A steel locking pin slides up and down beside a robot's motor shaft and is struck sideways by a spinning star. This part leads the pin and backs it. Datum: the brake deck, z = 0, and the pin's axis, x = 0, with the shaft toward −x.

- Pin: 7.9 mm head, 3 mm stem above it. The head's top is at z = 2.2 mm when lowered and must stop at 4.7 mm.
- Star: sweeps z = 3 to 5 mm, up to x = −1.8 mm.
- Seat: from z = −8 mm, closed all round up to the deck, then up to z = 6 mm only where x is above −0.8 mm. In wrists it is an 11 mm bore in cast aluminium; in larger joints a rubber sleeve, 10.8 mm inside when slack, into which the bush is glued.
- Blow: about 3 kN from either side, some 40° off square to x, away from the shaft.
- Free height: up to z = 12 mm.
- No lubrication after assembly.
- 24,000 a year, one type for both seats.

One bush has to guide, stop and back the pin, and still let the star through. Phosphor bronze runs against the hard pin without later greasing and withstands the blows.

The bore is 8 mm up to a roof at 4.7 mm, which stops the raised head. A 3.2 mm hole leads the stem through the roof, so the pin is held at two places. The bush ends at 8 mm.

A window from 2 to 6 mm opens the shaft side up to x = −1.3 mm. The star has 0.5 mm beside it and 1 mm above and below. The remaining wall reaches past the pin's centre line, so it backs a blow from either direction of rotation.

The outside is 11.04 mm: a press fit in the aluminium bore, and a squeeze in the rubber sleeve, where polyurethane adhesive holds it. Seat, bore and stem hole are turned in one chucking to stay in line. The window is milled, and its flat sets the angle when pressing in.

The part in build123d (millimetres):

```python
"""Pin guide."""

import math
from build123d import *

PRESS = 0.012
LEAD_IN = 0.5
PIN_D = 8
PIN_STROKE = 2.5
PIN_CATCH = 2.2
PIN_HEAD = 2.2
GUIDE_D, GUIDE_SUNK, GUIDE_TOP, GUIDE_STEM_D = 11, 8, 8, 3.2  # the pin's bronze guide, below and above the deck
GUIDE_WINDOW, GUIDE_WINDOW_Z, STAR_GAP = 4, 2, 0.5  # the star's arms pass through its window
UP = (Align.CENTER, Align.CENTER, Align.MIN)


def corners(profile):
    """The points of an outline; a third number on a point is the size of its chamfer."""
    points = []
    for before, point, after in zip(profile[-1:] + profile[:-1], profile, profile[1:] + profile[:1]):
        if len(point) == 2:
            points.append(point)
        else:
            for other in (before, after):
                share = point[2] / math.dist(point[:2], other[:2])
                points.append((point[0] + (other[0] - point[0]) * share, point[1] + (other[1] - point[1]) * share))
    return points


def half_section(profile):
    """A sketch to revolve about Z, from (radius, z) points."""
    with BuildSketch(Plane.XZ) as sketch:
        Polygon(*corners(profile), align=None)
    return sketch.sketch


def pin_guide_profile():
    """z = 0 is the deck. It backs the pin where the star strikes; its roof guides the stem and stops the raised pin."""
    r, roof = GUIDE_D / 2 + 1.5 * PRESS, PIN_HEAD + PIN_STROKE
    return [(PIN_D / 2, -GUIDE_SUNK, 0.3), (r, -GUIDE_SUNK, LEAD_IN), (r, GUIDE_TOP, 0.3), (GUIDE_STEM_D / 2, GUIDE_TOP), (GUIDE_STEM_D / 2, roof), (PIN_D / 2, roof)]


def guide_window_x():
    return PIN_CATCH + STAR_GAP - PIN_D / 2


with BuildPart() as piece:
    revolve(half_section(pin_guide_profile()), Axis.Z)
    with Locations((guide_window_x() - GUIDE_D / 2, 0, GUIDE_WINDOW_Z)):  # the press tool clocks it by the window's flat
        Box(GUIDE_D, 2 * GUIDE_D, GUIDE_WINDOW, align=UP, mode=Mode.SUBTRACT)

result = piece.part
```
